A robot's wrist swings between two tines. One side is carried by a reducer; this part carries the other and also houses a fast shaft that runs through the pivot.

Positions are distances from the wrist's centre along the pivot.
- Wrist: 50 mm bore up to a face at 36; above it a 71 mm recess up to 42; four M4 threads on a 60 mm circle.
- Tine bearing: 40 x 52 x 7, from 49 to 56, on this part.
- Shaft bearings: two of 15 x 28 x 7, from 28 to 35 and 49 to 56, outer rings bonded in; between them a shaft seal 18 x 28 x 7 from 35.
- Gear grease inside the wrist must not leak out past this part.
- Radial load 500 N; swing ±135° at 360°/s; the shaft turns at up to 5,000 rpm.
- Quantity: 200 a year.

Three bearings and a seal share one axis, so this is a turned part, in C45, with its journal ground. One straight bore of 28.03 mm takes both shaft bearings and the seal, with room for the bonding compound. At the outer end it narrows to 25 mm, a lip that stops the outer ring.

The tine bearing sits right over the outer shaft bearing, on a 40.01 mm journal with a 6 mm wall. The 500 N act 10.5 mm from the rim and cause only about 1 MPa, so the bearings set the sizes and not strength.

A 49.96 mm spigot centres the part in the wrist. Its groove, 2 mm wide with a 47.7 mm floor, squeezes a 1.5 mm O-ring by about a quarter and holds the grease in. The rim is 70 mm across and 6 thick, lies flush in the recess and takes four M4 screws. Between rim and journal the diameter drops to 43 mm, a shoulder for the tine bearing's inner ring.

CAD program (CadQuery, mm):

```python
"""Trunnion."""

import cadquery as cq

CLEAR = {3: 3.4, 4: 4.5, 5: 5.5, 6: 6.6, 8: 9, 10: 11, 12: 13.5, 16: 18}
PLAY = 0.04
EDGE = 0.5  # chamfer of outside corners

SIDE_Y = 56
SHAFT_BEARING, WRIST_BEARING = (15, 28, 7), (40, 52, 7)  # 6902-2RS and 6808-2RS
K5, BOND = 0.01, 0.03  # journals over size, and seats over size
WRIST_HALF = 42
WRIST_ROOM = 50
TRUNNION_Y = 36
TRUNNION_RIM = 70
TRUNNION_RIM_T = 6
TRUNNION_GROOVE = (47.7, 31.5, 2)
INNER_BEARING_Z, OUTER_BEARING_Z = 28, SIDE_Y - 7
TRUNNION_END = SIDE_Y + 1.5

spigot = (WRIST_ROOM - PLAY) / 2
rim = TRUNNION_RIM / 2
shoulder = 43 / 2
journal = (WRIST_BEARING[0] + K5) / 2
seat = (SHAFT_BEARING[1] + BOND) / 2
bore = 25 / 2

# The half section (r, z)
TRUNNION_PROFILE = [
    (spigot - EDGE, INNER_BEARING_Z),
    (spigot, INNER_BEARING_Z + EDGE),
    (spigot, TRUNNION_Y),
    (rim - EDGE, TRUNNION_Y),
    (rim, TRUNNION_Y + EDGE),
    (rim, WRIST_HALF - EDGE),
    (rim - EDGE, WRIST_HALF),
    (shoulder, WRIST_HALF),
    (shoulder, OUTER_BEARING_Z - EDGE),
    (shoulder - EDGE, OUTER_BEARING_Z),
    (journal, OUTER_BEARING_Z),
    (journal, TRUNNION_END - EDGE),
    (journal - EDGE, TRUNNION_END),
    (bore + EDGE, TRUNNION_END),
    (bore, TRUNNION_END - EDGE),
    (bore, SIDE_Y + EDGE),
    (bore + EDGE, SIDE_Y),
    (seat, SIDE_Y),
    (seat, INNER_BEARING_Z + EDGE),
    (seat + EDGE, INNER_BEARING_Z),
]

trunnion = cq.Workplane("XZ").polyline(TRUNNION_PROFILE).close().revolve(360, (0, 0, 0), (0, 1, 0))

holes = (
    cq.Workplane("XY", origin=(0, 0, WRIST_HALF))
    .polarArray(60 / 2, 45, 360, 4)
    .circle(CLEAR[4] / 2)
    .extrude(-TRUNNION_RIM_T)
)

floor, start, width = TRUNNION_GROOVE
groove = (
    cq.Workplane("XZ")
    .moveTo(floor / 2, start)
    .lineTo(WRIST_ROOM / 2, start)
    .lineTo(WRIST_ROOM / 2, start + width)
    .lineTo(floor / 2, start + width)
    .close()
    .revolve(360, (0, 0, 0), (0, 1, 0))
)

result = trunnion.cut(holes).cut(groove)
```
